Where a drone's leg meets its cross brace, a two-part clamp holds both tubes. The inner half exists; design the outer one. 100 a year.

Datum: the point where the tubes' axes cross, both in the plane z = 0. The brace is 16 mm across, lies along +x and begins at x 16. The leg is 20 mm across and passes through at 115.5 degrees from +x, counterclockwise seen from +z, where your half lies.

The inner half's face is at z -0.4. It has 2.3 mm holes for 2.9 mm tapping screws, 13 long, at (25, -12.5), (41, -12.5), (41, 12.5), (-9.2, -15.5) and (-17.8, 2.6).

The leg is clamped and the brace bonded as well. In a hard landing the brace pulls along x with 700 N, shared by both halves. Outside there is free room.

Two half-round seats that cross at a slant, on a flange with five holes, would need awkward milling. Printed in PA12 they cost nothing extra, and nylon doesn't mark the thin tubes.

The shells are 2.6 mm thick over both tubes. The one on the leg is 46 mm long, and the one on the brace reaches to x 47. That covers 31 mm of the brace, or about 750 mm2 of bond in this half. Its share of 350 N makes 0.47 MPa.

The flange's outer face lies at z 4.5, which leaves the 13 mm screws 8 mm or so to bite in the inner half. The holes are 3.2 mm, so the threads grip only there.

The joint face stops at z 0.4. With the inner half's it leaves a 0.8 mm gap, so tightening squeezes the tubes before the halves can meet.

The part in FreeCAD (millimetres):

```python
"""Right clamp cap."""

import FreeCAD as App
import Part
from FreeCAD import Vector

CLAMP_GAP = 0.4
LEG_D, LEG_LEAN = 20, 25.5
BRACE_D = 16
CLAMP_WALL, CLAMP_L, CLAMP_REACH, CLAMP_T, CLAMP_EAR = 2.6, 46, 47, 4.5, 4
CLAMP_BRACE_SCREWS, CLAMP_LEG_SCREWS = ((25, 12.5), (41, 12.5), (41, -12.5)), ((-15, 10), (-15, -10))
X, Y, Z = Vector(1, 0, 0), Vector(0, 1, 0), Vector(0, 0, 1)


def clamp_screws(hand):
    lean = App.Rotation(Z, -LEG_LEAN)
    points = [Vector(x, y, 0) for x, y in CLAMP_BRACE_SCREWS]
    points += [lean.multVec(Vector(x, y, 0)) for x, y in CLAMP_LEG_SCREWS]
    return [(p.x, hand * p.y) for p in points]


def rounded_plate(x, length, width):
    """Flange plate from x along +x, centred on y, with its upright edges rounded."""
    plate = Part.makeBox(length, width, CLAMP_T, Vector(x, -width / 2, 0))
    upright = [e for e in plate.Edges if e.BoundBox.ZLength > CLAMP_T / 2]
    return plate.makeFillet(CLAMP_EAR, upright)


def make_brace_clamp(hand):
    """Half of the clamp between a leg and a cross brace, split at z = 0."""
    leg = App.Rotation(Z, -hand * LEG_LEAN).multVec(Y)

    leg_shell = Part.makeCylinder(LEG_D / 2 + CLAMP_WALL, CLAMP_L, leg * (-CLAMP_L / 2), leg)
    brace_shell = Part.makeCylinder(BRACE_D / 2 + CLAMP_WALL, CLAMP_REACH, Vector(0, 0, 0), X)
    brace_flange = rounded_plate(1, CLAMP_REACH - 2, 2 * (CLAMP_BRACE_SCREWS[0][1] + CLAMP_EAR))
    leg_flange = rounded_plate(
        CLAMP_LEG_SCREWS[0][0] - CLAMP_EAR,
        2 * CLAMP_EAR - CLAMP_LEG_SCREWS[0][0],
        2 * (CLAMP_LEG_SCREWS[0][1] + CLAMP_EAR),
    ).rotated(Vector(0, 0, 0), Z, -hand * LEG_LEAN)
    clamp = leg_shell.multiFuse([brace_shell, brace_flange, leg_flange]).removeSplitter()

    size = 4 * CLAMP_REACH
    clamp = clamp.common(Part.makeBox(size, size, size, Vector(-size / 2, -size / 2, CLAMP_GAP)))

    clamp = clamp.cut(Part.makeCylinder(LEG_D / 2, 2 * CLAMP_L, leg * -CLAMP_L, leg))
    clamp = clamp.cut(Part.makeCylinder(BRACE_D / 2, 2 * CLAMP_REACH, Vector(0, 0, 0), X))
    for x, y in clamp_screws(hand):
        clamp = clamp.cut(Part.makeCylinder(1.6, 2 * CLAMP_T, Vector(x, y, 0)))
    return clamp.removeSplitter()


right_cap = make_brace_clamp(-1)

result = right_cap
Part.show(result)
```
